**Background:** Trays on both sides of a machining centre's bed catch chips and coolant. Each has a level gutter beside the bed; a ramp in it must make everything run forward into a chip pan.

**Requirements**
- Gutter: 148 mm wide and 1178 mm long, from the tray's open front edge to an upright plate at the rear.
- On the bed's side an upright wall meets the gutter in a bend of 2 mm inside radius. On the other side the tray's floor rises at 7.2° over 580 mm.
- Fall to the front: at least 2.5°, with no step at the front edge higher than the sheet.
- A wash pipe crosses near the rear, its underside 75 mm above the gutter.
- No coolant may get underneath.
- The tray is 2 mm steel sheet. The left tray mirrors the right one.
- Load: wet chips and the wash stream. Two per machine, 240 a year.

All the tray's bends run front to back, so a forward fall can't be folded into it. A separate flat plate, laid in at a slant, provides it.

It rises 60 mm over 1178 mm, which is 2.9°. The rear edge then stays about 13 mm under the wash pipe.

The outline follows from where the slanted plate meets the tray. On the bed's side it runs straight along the wall. On the other side the tray's floor climbs too, so the plate widens from 146 mm in front to 624 mm at the rear. At the front inner corner it is cut back by 2 mm, tapering out over 39 mm, because there it still lies in the tray's bend.

I cut it by laser from 2 mm DC01, the same as the tray, and weld it tight all round before painting, which closes the hollow below. A flat plate can be turned over, so one blank serves both trays.

The hollow needs a vent. In a paint oven at 180 °C the air shut in it would press with up to 0.55 bar (453 K / 293 K = 1.55) and bulge the 2 mm sheet for good. A hole in the ramp would lie under the coolant, so I have asked the tray's designer for one in the tray: 6 mm, through the gutter's floor, 75 mm from the wall on the bed's side and 100 mm in front of the rear plate, cut before the ramp is welded in. The ramp lies about 55 mm above it there (60 mm x 1078 / 1178), so it leaves the hole free and stays whole. After painting, when the tray is cold, the hole is shut from below with a push-in plug: the left tray lies over the open coolant tank, and its vapour would rust the hollow, which is bare inside.

CAD program (build123d, mm):

```python
"""Tray ramp, drawn flat, as it lies in the right tray.

x = 0 is the machine's middle, 572 mm from the gutter's wall; y runs up the slope from the front edge.
"""

import math
from functools import cache
from build123d import *

HALF_WIDTH = 1350
SHEET = 2
ADD = Mode.ADD
RIGHT = (1, 0, 0)
REAR = (0, 1, 0)
UP = (0, 0, 1)
WAY = {"X": RIGHT, "Y": REAR, "Z": UP}


def across(axis, at):
    """The sketch plane across an axis. Its coordinates are (y, z), (x, z) or (x, y)."""
    return {"X": Plane.YZ.offset(at), "Y": Plane.XZ.offset(-at), "Z": Plane.XY.offset(at)}[axis]


def outline(plane, corners):
    """A sketch through corners (u, v), or (u, v, radius) where they are rounded."""
    with BuildSketch(plane) as shape:
        Polygon(*[p[:2] for p in corners], align=None)
        for radius in sorted({p[2] for p in corners if len(p) > 2}):
            spots = [p for p in corners if p[2:] == (radius,)]
            fillet([v for v in shape.vertices() if any(math.dist((v.X, v.Y), p[:2]) < 1e-4 for p in spots)], radius)
    return shape.sketch


def prism(axis, start, end, corners, mode=ADD):
    extrude(outline(across(axis, start), corners), end - start, dir=WAY[axis], mode=mode)


def wide(width, middle=0):
    return middle - width / 2, middle + width / 2


BED_HALF = 570
COLUMN_Y = (1520, 2000)
PLINTH_Z = (20, 370)
BACK_WALL = COLUMN_Y[0] - SHEET  # the front face of the rear wall
TUBE = 40
TUBE_Z = PLINTH_Z[1] - TUBE / 2
TRAY_Y, GUTTER_Z, TRAY_FALL, UPSTAND = (340, BACK_WALL), 255, 60, 36  # a ramp in each tray falls to the front
RAMP_SLOPE = TRAY_FALL / (TRAY_Y[1] - TRAY_Y[0])
TRAY_PATH = [(BED_HALF, GUTTER_Z + TRAY_FALL + UPSTAND), (BED_HALF, GUTTER_Z), (720, GUTTER_Z), (1300, TUBE_Z - TUBE / 2 - SHEET), (HALF_WIDTH - 4, TUBE_Z - TUBE / 2 - SHEET)]
TRAY_SLOPE = (TRAY_PATH[3][1] - GUTTER_Z) / (TRAY_PATH[3][0] - TRAY_PATH[2][0])


@cache
def make_tray_ramp():  # welded tight all round
    inner, knee, length = BED_HALF + SHEET, TRAY_PATH[2][0] - 0.5, math.hypot(TRAY_Y[1] - TRAY_Y[0], TRAY_FALL)
    with BuildPart() as ramp:
        prism("Z", *wide(SHEET), [(inner + SHEET, 0), (knee, 0), (knee + TRAY_FALL / TRAY_SLOPE, length), (inner, length), (inner, SHEET / RAMP_SLOPE)])
    return ramp.part


result = make_tray_ramp()
```
